Design one half of the side wall of a grab's oil tank; 40 a year. Datum: the tank's upright axis and the top of its floor.

The floor and the deck, whose underside lies 505 mm up, are twelve-sided and stand out past the wall all round, the floor by 10 mm and the deck by 14. Six of the wall's outer faces lie 445 mm from the axis, 60 degrees apart and 280 wide. The six between them lie 455.4 mm out and are 202.5 wide. Your half covers 180 degrees, from the middle of one 445 face to the middle of the opposite one, where it meets the other half.

Pairs of hinge lugs are welded to the 445 faces, 189 mm apart inside. The tank must be oil-tight. In the worst blow, deck and floor are pulled apart with 485 kN on this half.

On the middle face sits a data plate, 180 × 240, centred 370 mm up. Its four rivets, 4 × 8, lie 80 mm to each side and 110 mm above and below that centre.

The wall follows a given twelve-sided outline and has to be welded tight, so I laser cut one strip of 12 mm S235 and fold it six times by 30 degrees. A half shell stays open and comes off the press brake without trouble.

The pull spreads over about 1,447 × 12 mm of wall: 485,000 / 17,400 = 28 MPa, well within mild steel. The thickness also gives the lugs something solid to be welded to.

The inside bend radius is 25 mm, about twice the thickness. It leaves 182.7 mm of flat on the middle face, just enough for the 180 mm data plate. Both end seams fall midway between two lugs, 94 mm from the nearest lug's inner face.

The rivet holes are blind. With the drill's point they go 9.2 mm deep and leave 2.8 mm of wall, so no rivet can start a leak.

CAD program (build123d, mm):

```python
"""Tank front."""

import math
from build123d import *

DRILL_POINT = 0.3  # of the diameter, at 118 degrees


def sin(angle):
    return math.sin(math.radians(angle))


def cos(angle):
    return math.cos(math.radians(angle))


def polar(radius, angle):
    return Vector(radius * cos(angle), radius * sin(angle))


def corners_of(x, y):
    return [(x, y), (-x, y), (-x, -y), (x, -y)]


def outline(corners):
    """A polygon; a third number rounds that corner."""
    with BuildSketch() as shape:
        Polygon(*[c[:2] for c in corners], align=None)
        for x, y, *radius in corners:
            if radius:
                fillet(shape.vertices().sort_by_distance((x, y, 0))[0], radius[0])
    return shape.sketch


def poses(path):
    """Point and heading at each joint of a path: (start, heading, steps); a step is a length or (angle, radius)."""
    point, heading, steps = path
    found = [(Vector(point), heading)]
    for step in steps:
        point, heading = found[-1]
        if isinstance(step, tuple):
            side = math.copysign(90, step[0])
            found.append((point + polar(step[1], heading + side) - polar(step[1], heading + step[0] + side), heading + step[0]))
        else:
            found.append((point + polar(step, heading), heading))
    return found


def trace(path, left=0):
    """The lines and arcs of a path, or of its parallel to the left."""
    joints = [(point + polar(left, heading + 90), heading) for point, heading in poses(path)]
    return [Edge.make_tangent_arc(a, polar(1, heading), b) if isinstance(step, tuple) else Edge.make_line(a, b)
            for step, (a, heading), (b, _) in zip(path[2], joints, joints[1:])]


def strip(path, thickness):
    """The section of a bent plate that lies to the left of its path."""
    near, far = trace(path), trace(path, thickness)
    with BuildSketch() as section:
        with BuildLine():
            add(near + far)
            Line(near[0] @ 0, far[0] @ 0)
            Line(near[-1] @ 1, far[-1] @ 1)
        make_face()
    return section.sketch


def turned(profile):
    """The half section of a round piece, from (radius, z) points."""
    return Plane.XZ * outline(profile)


def blind_hole(plane, d, depth):
    """The room of a drilled hole with its point, down from a plane."""
    with BuildPart() as hole:
        revolve(turned([(0, 0), (d / 2, 0), (d / 2, -depth), (0, -depth - DRILL_POINT * d)]), Axis.Z)
    return plane * hole.part


TINES = 6
PITCH = 360 / TINES
FLOOR_Z = 1040
FLOOR_T = 25
DECK_Z = 1570
TANK_H = DECK_Z - FLOOR_Z - FLOOR_T
TANK_FACE, TANK_FACE_W, TANK_T, TANK_BEND_R = 445, 280, 12, 25  # the faces behind the tines
TANK_GAP = TANK_FACE * cos(PITCH / 2) + TANK_FACE_W / 2 * sin(PITCH / 2)  # the faces between them
DATA_Z = 1435
RIVET_D = 4
RIVET_L = 8
DATA_RIVETS = corners_of(80, 110)


def shell_path(face, face_w, wall, radius):
    """Half of a twelve-sided shell, along its outside, from the middle of one tine's face to the opposite one."""
    bend, outer = PITCH / 2, radius + wall
    gap_w = 2 * (face * sin(bend) - face_w / 2 * cos(bend))
    lost = 2 * outer * math.tan(math.radians(bend / 2))
    steps = [(bend, outer), gap_w - lost, (bend, outer), face_w - lost] * (TINES // 2)
    return Vector(face, 0), 90, [(face_w - lost) / 2] + steps[:-1] + [(face_w - lost) / 2]


TANK_SHELL = shell_path(TANK_FACE, TANK_FACE_W, TANK_T, TANK_BEND_R)


def wall_plane(distance, angle, z):
    """On a wall's outside: x level, y up."""
    return Plane(origin=polar(distance, angle) + Vector(0, 0, z), x_dir=polar(1, angle + 90), z_dir=polar(1, angle))


with BuildPart() as shell:
    extrude(strip(TANK_SHELL, TANK_T), amount=TANK_H)
    for at in DATA_RIVETS:
        add(blind_hole(wall_plane(TANK_GAP, 90, DATA_Z - FLOOR_Z - FLOOR_T).location * Pos(at), RIVET_D, RIVET_L), mode=Mode.SUBTRACT)

result = shell.part
```
